In a robot arm a belt countershaft hangs below a 10 mm plate, and this housing, 500 a year, holds its two 15 x 32 x 9 mm ball bearings. With the plate's top face as zero, the plate has a 50 mm bore and four M5 threads on a 70 mm circle, at 45 degrees to the line of the belts; the bearings occupy −10 to −1 mm and +13 to +22 mm, the upper one is pressed down by a wave spring 1.5 mm high under a 32 mm circlip, and a turning collar of 19 mm passes out below, with a pulley flange at −14 mm. The main belt, pretension aside, pulls 404 N at −26 mm, and the belt that drives the shaft 112 N the opposite way at −45 mm. Neighbouring drives stand on the line of the belts, on both sides, and leave 45 mm from the axis along it up to +9 mm and 35 mm above that.

Both bearings must lie in one line, so the housing is turned from 6061-T6 and its 32 mm H7 bore and circlip groove are cut in one chucking.

The belt overhangs, so the lower bearing sits inside the plate, close to the load. Its centre is 20.5 mm above the belt and the bearings are 23 mm apart, which gives 404 × 43.5 / 23 = 764 N on the lower one, before pretension. The driving belt takes 112 × 62.5 / 23 = 304 N off that, which leaves about 460 N.

- A 2.5 mm lip with a 28 mm hole supports the lower outer ring. It ends at −12.5 mm, 1.5 mm above the pulley's flange, and leaves 4.5 mm round the collar.
- The outer rings slide in the bore, so the wave spring can take up their play against that lip.
- The flange is 82 mm across and 8 mm thick, inside the free room, with four clear holes for M5. The screws' heads rise to +13 mm, but at 45 degrees to the belts they reach only 29 mm toward the drives.
- Above it the neck is only 40 mm across. That leaves a 4 mm wall, and 3.15 mm behind the groove.

The part in CadQuery (millimetres):

```python
"""Cartridge. The outer rings slide in it; a wave spring under the circlip preloads them against its lip.

Heights run up from the robot's foot: the plate's top face, the brief's zero, lies at z = 353. The belts run along x.
The pilot and the screw circle are those of a motor, J3_MOTOR, which the same plate can take.
"""

import cadquery as cq

CLEAR = {3: 3.4, 4: 4.5, 5: 5.5, 6: 6.6, 8: 9, 10: 11}
FIT, LEAD_IN = 0.03, 0.5  # play of a pilot in its seat, and the chamfer that leads it in

J3_MOTOR = {"pilot": 50, "pcd": 70, "screw": 5}
CARTRIDGE_Z, CARTRIDGE_D, CARTRIDGE_FLANGE, CARTRIDGE_ENDS = 353, 82, 8, (340.5, 381)
BEARING_D = 32
BEARING_W = 9
BEARING_Z = (343, 366)
CIRCLIP_GROOVE, CIRCLIP_T = 33.7, 1.2  # DIN 472
PRELOAD_H = 1.5


def turned(points):
    """A solid of revolution about Z from (radius, z) corners."""
    return cq.Workplane("XZ").polyline(points).close().revolve(360, (0, 0, 0), (0, 1, 0))


def seat(d, mouth, floor):
    """A bore with a lead-in at its mouth."""
    return turned([(0, mouth), (d / 2 + LEAD_IN, mouth), (d / 2, mouth - LEAD_IN), (d / 2, floor), (0, floor)])


CARTRIDGE_NECK, CARTRIDGE_LIP, CIRCLIP_Z = 40, 28, BEARING_Z[1] + BEARING_W + PRELOAD_H

(low, high), pilot, top = CARTRIDGE_ENDS, (J3_MOTOR["pilot"] - FIT) / 2, CARTRIDGE_Z + CARTRIDGE_FLANGE

body = turned([(CARTRIDGE_LIP / 2, low), (pilot - LEAD_IN, low), (pilot, low + LEAD_IN), (pilot, CARTRIDGE_Z), (CARTRIDGE_D / 2, CARTRIDGE_Z), (CARTRIDGE_D / 2, top),
               (CARTRIDGE_NECK / 2, top), (CARTRIDGE_NECK / 2, high), (CARTRIDGE_LIP / 2, high)])
groove = cq.Workplane("XY", origin=(0, 0, CIRCLIP_Z)).circle(CIRCLIP_GROOVE / 2).extrude(CIRCLIP_T + 0.1)
screw_holes = (
    cq.Workplane("XY", origin=(0, 0, CARTRIDGE_Z))
    .polarArray(J3_MOTOR["pcd"] / 2, 45, 360, 4)
    .circle(CLEAR[J3_MOTOR["screw"]] / 2)
    .extrude(CARTRIDGE_FLANGE)
)

result = body.cut(seat(BEARING_D, high, BEARING_Z[0])).cut(groove).cut(screw_holes)
```
